- Takes the drive from a small servo motor to the first gear of its train.
- Datum: the end of the motor shaft, measured back toward the motor.
- Shaft: 1.5 mm, with four knurled ridges 1.56 mm over their tops, from 0.3 to 2.3 mm.
- Mating wheel: 51 teeth, module 0.3, profile shift −0.4, 20° pressure angle, axis 9.0 mm away, face from 0.6 to 1.6 mm.
- The motor's bearing boss ends at 3.0 mm. The pinion turns in a 5.1 mm bore.
- 1.8 mN m stalled, up to 19,000 rpm, greased.
- Must not slip or work loose over the servo's life.
- 200,000 a year.

The wheel and the 9.0 mm centre distance leave nine teeth at module 0.3. A shift of +0.4 thickens their roots and brings the outside to 3.54 mm. Between root and bore there is only 0.35 mm, too thin for a plastic hub to keep its grip, so the pinion is free-cutting brass: turned from bar, bored to size, then hobbed.

The bore is 1.50 mm, the same as the plain shaft. Only the ridges bite, so the thin hub is not stretched all round. They must hold 1.8 / 0.75 = 2.4 N at the shaft's surface.

The length is 2.5 mm although the wheel is only 1.0 mm wide. The extra length covers the whole knurl and still stops 0.5 mm short of the motor's boss. A small chamfer in the bore starts it on the shaft.

CAD program (OpenSCAD, mm):

```openscad
// Motor pinion. Its motor end is on z = 0, 2.5 mm back from the end of the shaft; z rises toward the shaft's end.

$fn = 96;
eps = 0.01;

// Stage 1
MODULE = 0.3;  // no finer than the finest hob
PINION = 9;
SHIFT = 0.4;
ADDENDUM = 1.0;
THINNING = 0.0;

PRESSURE_ANGLE = 20;
TIP_ROOM = 0.25;  // in modules
ROOT_ROUND = 0.55;  // in modules
MOTOR_SHAFT_D = 1.5;
PINION_H = 2.5;
PINION_BORE = MOTOR_SHAFT_D;  // only the knurl is tight, so that the thin hub stays elastic
PINION_CHAMFER = 0.2;
PINION_D = MODULE * (PINION + 2 * ADDENDUM + 2 * SHIFT);

FLANK_STEPS = 16;
TIP_STEPS = 4;
ROOT_STEPS = 24;

function polar(r, angle) = r * [cos(angle), sin(angle)];
function turn(p, angle) = [p.x * cos(angle) - p.y * sin(angle), p.x * sin(angle) + p.y * cos(angle)];
function degrees(radians) = radians * 180 / PI;

// A smooth curve through a few points, spaced by their chords.
function chord_sum(points, i) = i == 0 ? 0 : chord_sum(points, i - 1) + norm(points[i] - points[i - 1]);
function weight(u, i, t, j = 0) =
    j == len(u) ? 1 : (j == i ? 1 : (t - u[j]) / (u[i] - u[j])) * weight(u, i, t, j + 1);
function spline(points, steps) =
    let (last = len(points) - 1, u = [for (i = [0:last]) chord_sum(points, i)])
    [for (k = [0:steps]) [for (i = [0:last]) weight(u, i, u[last] * k / steps)] * points];

// An involute spur gear's outline with fully rounded roots; one tooth points toward +x.
module teeth(m, count, shift, addendum, dedendum, thinning) {
    alpha = PRESSURE_ANGLE;
    pitch_r = m * count / 2;
    base_r = pitch_r * cos(alpha);
    tip_r = pitch_r + m * (addendum + shift);
    root_r = pitch_r - m * (dedendum - shift);
    at_base = (90 + degrees(2 * shift * tan(alpha) - thinning)) / count + degrees(tan(alpha)) - alpha;
    rolls = [for (r = [root_r + ROOT_ROUND * m, tip_r]) sqrt(max(pow(r / base_r, 2) - 1, 0))];
    flank = [for (k = [0, 0.4, 0.7, 1])
        let (t = rolls[0] + (rolls[1] - rolls[0]) * k)
        [base_r * norm([1, t]), at_base - degrees(t) + atan(t)]];
    step = 360 / count;

    rise = spline([for (f = flank) polar(f[0], -f[1])], FLANK_STEPS);
    fall = [for (i = [FLANK_STEPS:-1:0]) [rise[i].x, -rise[i].y]];
    tip_angle = flank[3][1];
    tip = [for (i = [1:TIP_STEPS - 1]) polar(tip_r, tip_angle * (2 * i / TIP_STEPS - 1))];

    // The root's arc touches root_r midway between two teeth.
    root_end = polar(flank[0][0], step / 2 - flank[0][1]) - [root_r, 0];
    round_r = (root_end * root_end) / (2 * root_end.x);
    half_arc = atan2(root_end.y, round_r - root_end.x);
    root = [for (i = [1:ROOT_STEPS - 1])
        let (a = half_arc * (2 * i / ROOT_STEPS - 1))
        turn([root_r + round_r * (1 - cos(a)), round_r * sin(a)], step / 2)];

    tooth = concat(rise, tip, fall, root);
    polygon([for (k = [0:count - 1]) for (p = tooth) turn(p, k * step)]);
}

// The lead-in of a hole that is entered from below.
module under_mouth(d, size) {
    translate([0, 0, -eps])
        cylinder(h = size + 2 * eps, r1 = d / 2 + size + eps, r2 = d / 2 - eps);
}

// Two opposed 45 degree cones that chamfer the tips at both ends.
module chamfered_ends() {
    end_r = PINION_D / 2 - PINION_CHAMFER;
    rotate_extrude()
        polygon([
            [0, -eps],
            [end_r - eps, -eps],
            [end_r + PINION_H / 2, PINION_H / 2],
            [end_r - eps, PINION_H + eps],
            [0, PINION_H + eps]
        ]);
}

difference() {
    intersection() {
        linear_extrude(PINION_H)
            teeth(MODULE, PINION, SHIFT, ADDENDUM, 1 + TIP_ROOM, THINNING);
        chamfered_ends();
    }
    translate([0, 0, -eps])
        cylinder(h = PINION_H + 2 * eps, d = PINION_BORE);
    under_mouth(PINION_BORE, PINION_CHAMFER / 2);
}
```
